Under the right wing of a radio-controlled pool toy, a propeller works in a half-open tunnel of the hull. A removable cover must close it from below: safe for children's fingers, open for water. Datum: x from the toy's nose, y outward from the propeller's axis, z from the floor it stands on.

- Propeller: 18 mm across, at x 92, z 19.2, blowing aft. The hull forms the upper half of a 21 mm throat round it. Aft of that the hull's tunnel runs out as a ramp and stays open above the cover's rear rim, about 6 mm high. Three vanes of the hull hang in this opening, at x 101.5 to 105 and y -5.3, 0 and 5.3, with gaps of 4.2 mm at most.
- Motor capsule ahead of it: x 60 to 90, 18.5 mm wide, underside at z 11.7, with ears out to y ±15.3 at x 71.5.
- Hull pads for 2 mm screws at x 78.5: y -14.5, z 20, and y +14.5, z 23.3. The rim follows the hull's underside.
- A 5 mm rod must not reach the blades.
- Water must not run back round the blade tips.
- Stay above z 4, so that the toy stands on its keel.
- Comes off with a screwdriver to change the propeller.
- 50,000 a year.

The cover is a smooth bowl of moulded ABS, 1.5 mm thick, about 47 mm long and 38 mm wide. Its bottom is at z 6.8.

Water enters ahead of the propeller. The bottom has arcs and cross slots 2.4 mm wide, and a strip with a rib along the middle ties the bars between them. A longer slot runs from the nose along the outer flank, about 4.2 mm wide at most seen from the side, with a thin one under it. The jet leaves through four slots 4 mm wide at 5.3 mm pitch, and above the rear rim between the hull's vanes, which stand in line with the bars. All are under 5 mm as drawn, but the flank slot lies on a slope and should be tried with the rod.

A bulkhead at x 92 completes the throat: a 21 mm opening, more than 1 mm clear of the blade tips. It stops the propeller from drawing its own jet back.

Sleeves 6.6 mm across sink the two screw heads. Everything opens up or down in the mould except the flank slots, which take one slide.

The part in build123d (millimetres):

```python
"""Right guard."""

import functools
import math
from bisect import bisect
from build123d import *

WALL = 1.8
DRAFT = 1
HALF_SPAN = 127
SEAM_Z = 27.5  # the seam's level under the hump
WING = [(0, 0, 26.5, 162, 28, 19, 8, 6), (9, 0, 26.5, 160.5, 28, 19, 7.5, 6), (16, 2, 26.5, 157, 28, 18, 6, 6),
        (25, 9.5, 27, 149, 27.5, 13, 4.5, 6), (34, 19.5, 28, 140.5, 26, 7.5, 3.5, 6.5), (45, 30.5, 30.5, 131.5, 24.5, 4, 3.5, 7.5),
        (60, 42, 36.5, 120.5, 23, 3, 3.5, 8.5), (70, 49.5, 43.5, 114.5, 22.5, 3, 3, 8), (80, 57, 49, 109, 23, 3, 3, 7),
        (90, 64.5, 52.5, 104.5, 24.5, 3, 3, 6), (100, 71.5, 53.5, 100.5, 27.5, 3, 3, 5.5), (110, 77.5, 50.5, 97.5, 31.5, 3, 3, 5),
        (120, 83.5, 44, 95.5, 35, 3, 3, 4.5), (128, 87.5, 37, 94.5, 36, 2.5, 2.5, 3)]
BACK = [(0, 42, 24), (15, 45.5, 24.5), (35, 49.5, 25), (55, 52.5, 25.5), (80, 52, 26), (105, 49, 24), (125, 47, 19), (145, 45, 16), (165, 41, 15)]  # x, crest z, half width of the hump
BELLY = [(0, 19.5, 24), (20, 16, 25), (45, 15, 27), (80, 14.5, 27), (110, 15, 26), (135, 19.5, 21), (165, 22, 15)]  # x, keel z, half width of the bulge
EDGE_FRONT, EDGE_REAR, EDGE_UNDER = 6, 3, 2.5  # the wing's edges above the seam, and its underside below it
TIP_ROUND = 6
CLEFT = (3.5, 3.2, 9)  # between the lobes of the nose: depth, half width, length
BROW = (33, 24, 3.5, 13, 7.5)  # the swelling round each eye: x, y, height, half length, half width
FIN = (137, 10.5, 10, 4.5, 5)  # the dorsal fin's cone: x, height, run in front and behind, half width
RIM_DRAFT = 0.06
SKIRT = 3  # a skin runs this far past the seam before it is trimmed
STATIONS = [0, 1.3, 2.8, 4.5, 6.5, 8.7, *(11 + 2.5 * k for k in range(12)), 41.5, 45, *range(49, 114, 4), 116.5, 119.5, 122, 124, 125.5, 126.5, HALF_SPAN]
CLEAR = 2.4
WELL = 4.4
SLEEVE = 6.8
FLOOR = 1.2  # under a screw's head, and behind a blind hole
RIB = 1.1
DRIVE_X, DRIVE_Y, DRIVE_Z = 83.5, 52, 19.2
SHAFT_L = 10.8
PROP_D = 18
HUB_FOOT = 2.1
HUB_GRIP = 4.4
PROP_OUT = SHAFT_L - HUB_GRIP + HUB_FOOT
PROP_ROOM = PROP_D + 3
GUARD_WALL = 1.5
GUARD = [(44, 54, 104, 20.2), (36, 54.5, 103.6, 19.9), (29, 55, 103.2, 19.5), (23, 55.6, 102.6, 18.9), (18, 56.3, 102, 17.9), (13.5, 57.3, 100.8, 15.7),
         (10, 58.8, 98.5, 12.4), (7.8, 61, 94.5, 8.4), (6.8, 64, 89, 4.5)]  # z, from x, to x, half width
GUARD_SCREW_X = 78.5
GUARD_SCREWS = [(-14.5, 20), (14.5, 23.3)]  # y outward from the drive's axis, z of the belly's pad
INTAKE = [(50, 12.2), (59.2, 12.2), (64.5, 16.2), (70.5, 19.2), (72, 21.5), (70, 22.8), (62.5, 19.9), (57.8, 16), (50, 16)]  # the long slot, from the side
THIN_INTAKE = [(62.2, 11), (65.6, 13.2), (68.2, 15.2), (67.8, 16.2), (65, 14.4), (61.8, 12)]  # the thin slot under it
INTAKE_FROM, THIN_INTAKE_FROM = -0.5, 9.5
INTAKE_ARCS, INTAKE_X, INTAKE_W = (3.4, 7.7, 12), 73.5, 2.4
INTAKE_SLOTS, INTAKE_SLOT_L = (78, 82.3, 86.6), 16
GUARD_KEEL, GUARD_KEEL_W = (55, 89, 10.9), 2.4  # a strip with a rib on it ties the bars: from x, to x, top z
OUTLETS, OUTLET_W, OUTLET_PITCH, OUTLET_X, OUTLET_Z = 4, 4, 5.3, 93.6, 19.6


def spline(rows, column, mirrored=False):
    """A natural cubic through one column of a table, as a function of its first column."""
    points = [(row[0], row[column]) for row in rows]
    at, value = zip(*([(-a, v) for a, v in points[:0:-1]] if mirrored else []), *points)
    step, bend = [b - a for a, b in zip(at, at[1:])], [0.0] * len(at)
    for _ in range(40):
        for i in range(1, len(at) - 1):
            turn = (value[i + 1] - value[i]) / step[i] - (value[i] - value[i - 1]) / step[i - 1]
            bend[i] = (6 * turn - step[i - 1] * bend[i - 1] - step[i] * bend[i + 1]) / (2 * (step[i - 1] + step[i]))

    @functools.cache
    def curve(s):
        i = min(max(bisect(at, s) - 1, 0), len(step) - 1)
        t = (s - at[i]) / step[i]
        c = min(max(t, 0), 1)
        return value[i] + t * (value[i + 1] - value[i]) + step[i] ** 2 / 6 * (((1 - c) ** 3 - 1 + c) * bend[i] + (c**3 - c) * bend[i + 1])

    return curve


lead_x, lead_z, trail_x, trail_z, lead_round, trail_round, wing_thickness = (spline(WING, column, True) for column in range(1, 8))
crest_z, hump_width, keel_z, bulge_width = spline(BACK, 1), spline(BACK, 2), spline(BELLY, 1), spline(BELLY, 2)


def bell(*s):
    return math.exp(-sum(v * v for v in s))


def steepness(height, x, y, step=1.5):
    """How much thicker a wall on that surface is along z than square to it."""
    return math.hypot(1, (height(x + step, y) - height(x - step, y)) / (2 * step), (height(x, y + step) - height(x, y - step)) / (2 * step))


def chord_share(x, y):
    """0 at the leading edge, 1 at the trailing edge; it starts level."""
    eased = lambda run: math.hypot(max(run, 0), 2) - 2
    return min(eased(x - lead_x(y)) / eased(trail_x(y) - lead_x(y)), 1)


def seam_z(x, y):
    """The cambered face on which back and belly meet."""
    t, sag = chord_share(x, y), 1 + 1.2 * bell((abs(y) / 95) ** 3)
    return trail_z(y) + (lead_z(y) - trail_z(y)) * (1 - t) ** (sag + 0.4)


def back_z(x, y):
    t, s = chord_share(x, y), abs(y) / hump_width(x)
    wing = EDGE_FRONT + (EDGE_REAR - EDGE_FRONT) * t + (wing_thickness(y) - (EDGE_FRONT + EDGE_REAR) / 2) * 4 * t * (1 - t)
    hump = (crest_z(x) - SEAM_Z - wing_thickness(0)) * (0.84 * math.exp(-0.7 * s ** (3.6 - x / 105)) + 0.16 * bell(s / 1.7))
    return seam_z(x, y) + wing + hump + BROW[2] * bell((x - BROW[0]) / BROW[3], (abs(y) - BROW[1]) / BROW[4])


def belly_z(x, y):
    plate = EDGE_UNDER * (1 + (steepness(seam_z, x, y, 3) - 1) * 0.7) * (1 - 0.5 * bell((HALF_SPAN - abs(y)) / 16))
    return seam_z(x, y) - plate - (SEAM_Z - EDGE_UNDER - keel_z(x)) * math.exp(-0.7 * (abs(y) / bulge_width(x)) ** 3)


def fin_z(x, y, inset):
    return (FIN[1] - 1.5 * inset) * bell((x - FIN[0]) / (FIN[2 if x < FIN[0] else 3] - 0.6 * inset), y / (FIN[4] - 0.6 * inset))


def bspline(poles):
    inner = range(1, len(poles) - 3)
    return Edge.make_bspline(poles, [0] * 4 + list(inner) + [len(poles) - 3] * 4, 3)


def closed(edge, z):
    """An upright section: the edge, and three lines that close it at level z."""
    a, b = edge @ 0, edge @ 1
    corners = [b, Vector(b.X, b.Y, z), Vector(a.X, a.Y, z), a]
    return Wire([edge, *(Edge.make_line(p, q) for p, q in zip(corners, corners[1:]))])


def skin_section(y, side, inset):
    """The section of the back (side 1) or the belly (side -1) at y, inset from the outside."""
    height = back_z if side > 0 else belly_z
    tip = math.sqrt(1 - (max(abs(y) - HALF_SPAN + TIP_ROUND, 0) / (TIP_ROUND + 0.6)) ** 2)
    narrowing = (1 - tip) * (trail_x(y) - lead_x(y)) / 2
    front, rear = (inset * math.hypot(1, edge(y + 0.5) - edge(y - 0.5)) for edge in (lead_x, trail_x))
    cleft = CLEFT[0] * bell(y / (CLEFT[1] + inset))
    a, b = lead_x(y) + narrowing + front, trail_x(y) - narrowing - rear
    round_a, round_b = (min(max(r - gone, 1.2), 0.4 * (b - a)) for r, gone in ((lead_round(y), front), (trail_round(y), rear)))
    turns = [math.radians(angle) for angle in (0, 14, 30, 46, 62, 77)]
    run = b - round_b - a - round_a
    spots = [(a + round_a * (1 - math.cos(t)), math.sin(t), 1) for t in turns]
    spots += [(a + round_a + run * (k / 48 - 0.09 * math.sin(2 * math.pi * k / 48)), 1, 0) for k in range(49)]
    spots += [(b - round_b * (1 - math.cos(t)), math.sin(t), -1) for t in turns[::-1]]
    poles = []
    for x, share, lean in spots:
        rise = side * (height(x, y) - seam_z(x, y)) - inset * steepness(height, x, y) + (side > 0) * fin_z(x, y, inset)
        rise = max(rise, 0.6 + (WALL - inset) * 0.5) * (0.4 + 0.6 * tip)
        shift = lean * RIM_DRAFT * rise * share * (1 - share**2) + cleft * bell((x - a) / CLEFT[2])
        poles.append((x + shift, y, seam_z(x, y) + side * rise * share))
    skirts = [(x + way * SKIRT * RIM_DRAFT, y, z - side * SKIRT) for (x, _, z), way in ((poles[0], -1), (poles[-1], 1))]
    return closed(bspline([skirts[0], *poles, skirts[1]]), SEAM_Z + 10 - side * (30 + inset))


@functools.cache
def skin(side, inset=0.0):
    """The wings and body as one loft from tip to tip; with an inset, the room in it, which ends short of the tips."""
    reach = HALF_SPAN if not inset else (114 if side > 0 else 98) + 4 * (inset < WALL)
    half = [y for y in STATIONS if y <= reach]
    return Solid.make_loft([skin_section(y, side, inset) for y in [-y for y in half[:0:-1]] + half])


def post(x, y, root, end, d, draft=DRAFT):
    """A boss or core pin along z, d across at its free end."""
    plane = Plane((x, y, root), x_dir=(1, 0, 0), z_dir=(0, 0, end - root))
    tall = abs(end - root)
    return Solid.make_cone(d / 2 + tall * math.tan(math.radians(draft)), d / 2, tall, plane) if draft else Solid.make_cylinder(d / 2, tall, plane)


def bore(x, y, z0, z1, d):
    return post(x, y, z0, z1, d, 0)


def rib(x0, x1, y, root, top):
    more = abs(top - root) * math.tan(math.radians(0.6))
    ends = [Wire.make_rect(x1 - x0 + 2 * g, RIB + 2 * g, Plane(((x0 + x1) / 2, y, z))) for g, z in ((more, root), (0, top))]
    return Solid.make_loft(ends, ruled=True)


def cross_rib(x, half, root, top):
    return rib(-half, half, 0, root, top).rotate(Axis.Z, 90).translate((x, 0, 0))


def ring(z, x0, x1, half, full=3.2):
    """A level, rounded oblong."""
    power = lambda v: math.copysign(abs(v) ** (2 / full), v)
    fine = [Vector((x0 + x1) / 2 + (x1 - x0) / 2 * power(math.cos(t)), half * power(math.sin(t)), z) for t in (k * math.pi / 200 for k in range(400))]
    picks = [(quarter * 100 + k) % 400 for quarter in range(4) for k in (0, 8, 26, 50, 74, 92)]
    return Wire([Edge.make_spline([fine[k] for k in picks], periodic=True, parameters=list(range(len(picks) + 1)))])


def bowl(rows, inset=0.0, full=3.2):
    """A loft through level rings (z, from x, to x, half width) that fall to a flat bottom; with an inset, the room in it."""
    rings = []
    for k, (z, x0, x1, half) in enumerate(rows):
        above, below = rows[max(k - 1, 0)], rows[min(k + 1, len(rows) - 1)]
        slopes = [math.atan2(abs(above[i] - below[i]), above[0] - below[0]) for i in (1, 2, 3)]
        lift = inset * (1 if k == len(rows) - 1 else math.sin(min(slopes))) if k else inset
        moves = [(inset - lift * math.sin(s)) / math.cos(s) if k else inset / math.cos(s) - lift * math.tan(s) for s in slopes]
        rings.append(ring(z + lift, x0 + moves[0], x1 - moves[1], half - moves[2], full))
    return Solid.make_loft(rings)


@functools.cache
def guard_bowl(inset=0.0):
    return bowl(GUARD, inset)


def intakes(reach=30):
    """The long slot from the guard's nose along its outer flank and the thin one under it, as the side cores that form them."""
    return [Solid.extrude(Face(Wire.make_polygon([(x, y, z) for x, z in outline])), (0, reach - y, 0)) for outline, y in ((INTAKE, INTAKE_FROM), (THIN_INTAKE, THIN_INTAKE_FROM))]


def throat():
    """The way for the propeller through the guard's bulkhead: round below its axis, and open above to meet the belly's tunnel."""
    with BuildPart() as way:
        with BuildSketch(Plane.YZ.offset(DRIVE_X + PROP_OUT)):
            with Locations((0, DRIVE_Z + 10)):
                SlotCenterToCenter(20, PROP_ROOM, rotation=90)
        extrude(amount=RIB, both=True)
    return way.part


@functools.cache
def make_guard_right():
    """About the drive's axis, with +y outward."""
    with BuildPart() as guard:
        add(guard_bowl())
        add(guard_bowl(GUARD_WALL), mode=Mode.SUBTRACT)
        add(guard_bowl(GUARD_WALL / 2).intersect(cross_rib(DRIVE_X + PROP_OUT, 22, 5, 28)))  # a bulkhead keeps the water from running back past the blades
        add(throat(), mode=Mode.SUBTRACT)
        add(guard_bowl(GUARD_WALL / 2).intersect(rib(*GUARD_KEEL[:2], 0, 5, GUARD_KEEL[2])).solids())
        for y, z in GUARD_SCREWS:
            add(post(GUARD_SCREW_X, y, 5, z, SLEEVE - 0.2).intersect(guard_bowl(GUARD_WALL / 2)))
        add([cut for y, z in GUARD_SCREWS for cut in (post(GUARD_SCREW_X, y, 5, z - FLOOR, WELL - 0.2), bore(GUARD_SCREW_X, y, 5, z + 1, CLEAR))], mode=Mode.SUBTRACT)
        add(skin(-1).translate((0, -DRIVE_Y, -0.1)), mode=Mode.SUBTRACT)
        add(intakes(), mode=Mode.SUBTRACT)
        with BuildSketch(Plane.XY.offset(5)):  # more intakes in the bottom
            with Locations((INTAKE_X, 0)):
                for radius in INTAKE_ARCS:
                    SlotArc(Edge.make_circle(radius, start_angle=88, end_angle=272), INTAKE_W)
            with Locations(*[(x, 0) for x in INTAKE_SLOTS]):
                SlotOverall(INTAKE_SLOT_L, INTAKE_W, rotation=90)
            Rectangle(2 * GUARD_KEEL[1], GUARD_KEEL_W, mode=Mode.SUBTRACT)
        extrude(amount=9, mode=Mode.SUBTRACT)
        with BuildSketch(Plane.XY.offset(5)):  # outlets
            with Locations((OUTLET_X + 8, 0)), GridLocations(0, OUTLET_PITCH, 1, OUTLETS):
                RectangleRounded(16, OUTLET_W + 0.05, 1)
        extrude(amount=OUTLET_Z - 5, taper=0.6, mode=Mode.SUBTRACT)
    return guard.part


result = make_guard_right()
```
